We need the propeller of a small underwater vehicle's port thruster, 100 a year. It runs in a round duct with a 104 mm bore, and a 100 N knock can push that duct 1 mm off centre.

Stations are in mm aft of the drive pin's axis. The pin is 3 x 16 and sits across a 7 mm shaft. The shaft stays 7 mm to 20.5, then carries an M6 thread from 23 to 33 for a washer and locknut, 8.6 together. A fixed fairing ends at -4, and the duct's struts end at 2 near the rim. The duct's straight bore runs from -8 to 24.

It turns at 1,490 rpm, clockwise seen from astern to drive ahead, and also backwards. It may take 0.28 N m in steady running and must push at least 18 N at standstill; a jam brings 0.42 N m. The vehicle must make 0.8 m/s. Expect silt, weed and stones.

A hundred a year doesn't pay for a mould with twisted cores, and a propeller that meets stones should be cheap to replace. I print it in PA12.

The diameter is 101 mm, a gap of 1.5 mm, so the 1 mm knock doesn't make it rub. Four right-handed blades have a constant pitch of 78 mm. At 24.8 turns a second that is 1.9 m/s without slip, well above the vehicle's speed. I estimate 0.25 N m and 20 N at standstill, to be tested in a tank. The blades start at 5, which is 3 mm behind the struts.

The hub runs from -2 to 22, so the washer bears on it beyond the shaft's shoulder. A slot 17 x 3.2 in its front face takes the pin and is closed at both ends, so the pin can't slip out. In a jam each end of the pin presses with 420 / (2 x 5.75) = 37 N, about 3 MPa on the nylon.

The part in CadQuery (millimetres):

```python
"""Port propeller. z runs aft and the drive pin's axis lies at z = 124, so a station in the brief is z - 124."""

from math import atan, cos, sin
import cadquery as cq

SHAFT_TAIL_D = 7
DUCT_BORE = 104
HUB_D, HUB_FRONT, HUB_BACK, DRIVE_PIN_AT = 22, 122, 146, 124
BLADES, BLADE_FRONT, BLADE_ANGLE, TIP_GAP = 4, 129, 66, 1.5
SIDE_PITCH = 78


def contour(*points):
    """A closed half section from (diameter, z) corners; a third number chamfers that corner. Gives (radius, z)."""
    out, flat = [], [cq.Vector(p[0] / 2, p[1]) for p in points]
    for k, p in enumerate(points):
        neighbours = (flat[k - 1], flat[(k + 1) % len(flat)])
        out += [flat[k] + (n - flat[k]).normalized() * p[2] for n in neighbours] if len(p) > 2 else [flat[k]]
    return [(v.x, v.y) for v in out]


tip, twist, depth = DUCT_BORE / 2 - TIP_GAP, BLADE_ANGLE, SIDE_PITCH * BLADE_ANGLE / 360

hub = (
    cq.Workplane("XZ")
    .polyline(contour((0, HUB_FRONT), (HUB_D + 2, HUB_FRONT, 1), (HUB_D, HUB_BACK, 2), (0, HUB_BACK)))
    .close()
    .revolve(360, (0, 0, 0), (0, 1, 0))
)

half = atan(6 / tip)
x, y = tip * cos(half), tip * sin(half)
blade = (
    cq.Workplane("XY", origin=(0, 0, BLADE_FRONT))
    .moveTo(x, -y)
    .threePointArc((tip, 0), (x, y))
    .lineTo(9, 2.5)
    .lineTo(9, -2.5)
    .close()
    .twistExtrude(depth, twist)
)
sector = cq.Workplane("XY").cylinder(2 * HUB_BACK, DUCT_BORE, angle=twist, centered=(True, True, False))
blade = blade.intersect(sector)  # blunts the edges

part = hub
for k in range(BLADES):
    part = part.union(blade.rotate((0, 0, 0), (0, 0, 1), k * 360 / BLADES - twist / 2))

front = cq.Workplane("XY", origin=(0, 0, HUB_FRONT))
part = part.cut(front.circle((SHAFT_TAIL_D + 0.2) / 2).extrude(HUB_BACK - HUB_FRONT))
part = part.cut(front.rect(17, 3.2).extrude(DRIVE_PIN_AT + 1.5 - HUB_FRONT))

result = part
```
